A drone's two-blade propeller folds for transport, and this is the piece that carries it on the motor. We build 1,800 a year.

Datum: the motor's top face and axis, blades along x.

- The motor has four M4 threads on a 24 mm circle, at 45 degrees to x, and a centring head 16 mm wide and 2 high. The M4 × 12 cap screws go in last, from above, with the propeller complete.
- The blades pivot at x = ±23.5. Each root is 26 mm across and 7.8 thick, with a 0.5 mm washer on each side, and turns on a steel bush 8 mm in diameter and 11 long. An M5 × 20 bolt passes down through each bush.
- A plate 3.04 mm thick lies over both bushes. It has M3 screw holes at (0, ±13.5) and must be supported there.
- Blades fold by about 110 degrees each way and then need a stop. The neck that meets it is 28 mm wide.

At full speed each blade pulls outward with 2 kN; lift is 147 N, torque 6 N m. Chemical mist.

The blade pull settles the material. Each bush is held at both ends, so the hub takes a little over half of the 2 kN. I sink the bush 2 mm into the hub; on 8 × 2 mm that is about 66 MPa, which 7075-T6 bears easily. Bare, this alloy would pit in the chemical mist, so the hub is anodised. It is milled, since posts stand on one face and a recess lies in the other.

The body is 10 mm thick: a 36 mm disc with a 22 mm wide lobe at each pivot. Below each bush, 8 mm of M5 thread remains, and the bolt uses 6. With 2 mm sunk, the bush leaves 9 mm for root and washers, which take 8.8.

Two 7 mm posts rise to the bushes' top level at (0, ±13.5). They carry the plate, and they stop the folding blades.

The four mounting screws sit in counterbores 4.5 mm deep, so that the blades swing over their heads. Underneath, a recess 16.1 mm wide and 2.3 deep centres the hub on the motor.

The model, in OpenSCAD:

```openscad
// Propeller hub.

$fn = 96;

CLEAR_M4 = 4.5;  // clearance hole, ISO 273 medium
PITCH_M3 = 0.5;
BOND = 0.05;  // radial play round the motor's centring head; not glued
SHAFT_HEAD_D = 16;
SHAFT_HEAD_H = 2;
PIVOT_R = 23.5;
BUSH_D = 8;
BUSH_L = 11;
BUSH_SEAT = 2;
HUB_D = 36;
HUB_LOBE_D = 22;
HUB_H = 10;
PROP_PCD = 24;
COUNTERBORE_D = 7.5;
COUNTERBORE_H = 4.5;
HUB_POST_D = 7;
HUB_POST_Y = 13.5;
HUB_POST_TAP = 7;
HUB_POST_DRILL = 9.5;
PROP_PLATE_Z = HUB_H - BUSH_SEAT + BUSH_L;

HUB_POSTS = [[0, -HUB_POST_Y], [0, HUB_POST_Y]];
PIVOTS = [[PIVOT_R, 0], [-PIVOT_R, 0]];

eps = 0.01;

// A hole of the given depth, going down from z = 0.
module hole_down(d, depth) {
    translate([0, 0, -depth])
        cylinder(d = d, h = depth + eps);
}

module circle_of(pcd, count = 4, first = 45) {
    for (k = [0 : count - 1])
        rotate([0, 0, first + 360 * k / count])
            translate([pcd / 2, 0, 0])
                children();
}

module prop_outline() {
    offset(r = -6) offset(delta = 6) {
        circle(d = HUB_D);
        hull()
            for (p = PIVOTS)
                translate(p) circle(d = HUB_LOBE_D);
    }
}

module hub() {
    difference() {
        union() {
            linear_extrude(HUB_H) prop_outline();
            for (p = HUB_POSTS)  // they carry the top plate, and stop the folding blades
                translate(p) cylinder(d = HUB_POST_D, h = PROP_PLATE_Z);
        }

        for (p = HUB_POSTS)
            translate([p[0], p[1], PROP_PLATE_Z]) {
                hole_down(3, HUB_POST_TAP);  // M3
                hole_down(3 - PITCH_M3, HUB_POST_DRILL);
            }

        translate([0, 0, HUB_H])
            circle_of(PROP_PCD) {
                hole_down(CLEAR_M4, HUB_H + eps);
                hole_down(COUNTERBORE_D, COUNTERBORE_H);
            }

        for (p = PIVOTS)
            translate([p[0], p[1], HUB_H]) {
                hole_down(5, HUB_H + eps);  // M5
                hole_down(BUSH_D, BUSH_SEAT);
            }

        translate([0, 0, -eps])  // centres on the shaft's head
            cylinder(r = SHAFT_HEAD_D / 2 + BOND, h = SHAFT_HEAD_H + 0.3 + eps);
    }
}

hub();
```
